Motor leads pass from the winding space up through a slot in an aluminium housing into a connection box. The slot's edges are milled and could cut the insulation under vibration. This part protects the leads.

- Slot: 32 x 16 mm with full-round ends.
- Wall: 6.5 mm thick at the slot's middle, 8 mm at its ends.
- Leads: three of Ø5.5 side by side, two of Ø1.2.
- Above the wall, a round space of Ø53 is free, except for screw lands that come within 2 mm of the slot. Its centre lies 15 mm from the slot's centre, along the slot's short side.
- It goes in from above by hand and must stay there while the leads are drawn up through it from below.
- Housing up to 100 °C, with the winding close by at up to 140 °C.
- 2,000 a year.

The leads need a soft edge that survives 140 °C, and the part must hold without glue. Silicone, pressed hot in a two-part mould, gives the soft edge, and lets a lip fold through the slot and catch under the wall.

- The body is 32.4 x 16.4 mm, so the slot presses it in by 0.2 mm a side. That grips it only lightly, as the wall gives way into the open passage: its length round shrinks by 1.6%, and at 2.5 MPa for soft silicone the round ends press on the slot with about 3 N in all. Leads that rub on the bush as they are drawn up could lift it out of that grip alone.
- So the body has a lip of 34 x 18 mm round its lowest 1.5 mm. The lip starts 8.5 mm below the outer face, and so catches under the wall's 8 mm ends before the bush has risen by more than about 0.5 mm. It folds inward to pass the slot, and to leave the mould.
- It is 10 mm long and stands at least 2 mm out of the wall's inner side, even at the thick ends, so the lower edge is covered too.
- A rim of 34 x 18 mm, 1.5 mm high, stops it on the outer face and covers the upper edge. It stays inside the Ø53 space.
- The passage is 29 x 13 mm. Three leads take 16.5 mm of its length, which leaves room for the two thin ones and for threading.
- The mould parts on top of the rim. The core leaves with the upper half, which gives the lip room to fold.

The model, in build123d:

```python
"""Lead bush."""

from build123d import *

LEAD_OPENING = (32, 16)
BUSH_L, BUSH_WALL, BUSH_RIM, BUSH_GRIP = 10, 1.5, 1, 0.4  # keeps the leads off the opening's edges

with BuildPart() as bush:
    for grown, height in ((2 * BUSH_RIM, BUSH_WALL), (BUSH_GRIP, -BUSH_L)):
        with BuildSketch():
            SlotOverall(*[size + grown for size in LEAD_OPENING], rotation=90)
        extrude(amount=height)
    with BuildSketch(Plane.XY.offset(-BUSH_L)):  # a lip as large as the rim, which catches under the housing's wall
        SlotOverall(*[size + 2 * BUSH_RIM for size in LEAD_OPENING], rotation=90)
    extrude(amount=BUSH_WALL)
    with BuildSketch():
        SlotOverall(*[size - 2 * BUSH_WALL for size in LEAD_OPENING], rotation=90)
    extrude(amount=BUSH_L, both=True, mode=Mode.SUBTRACT)

result = bush.part
```
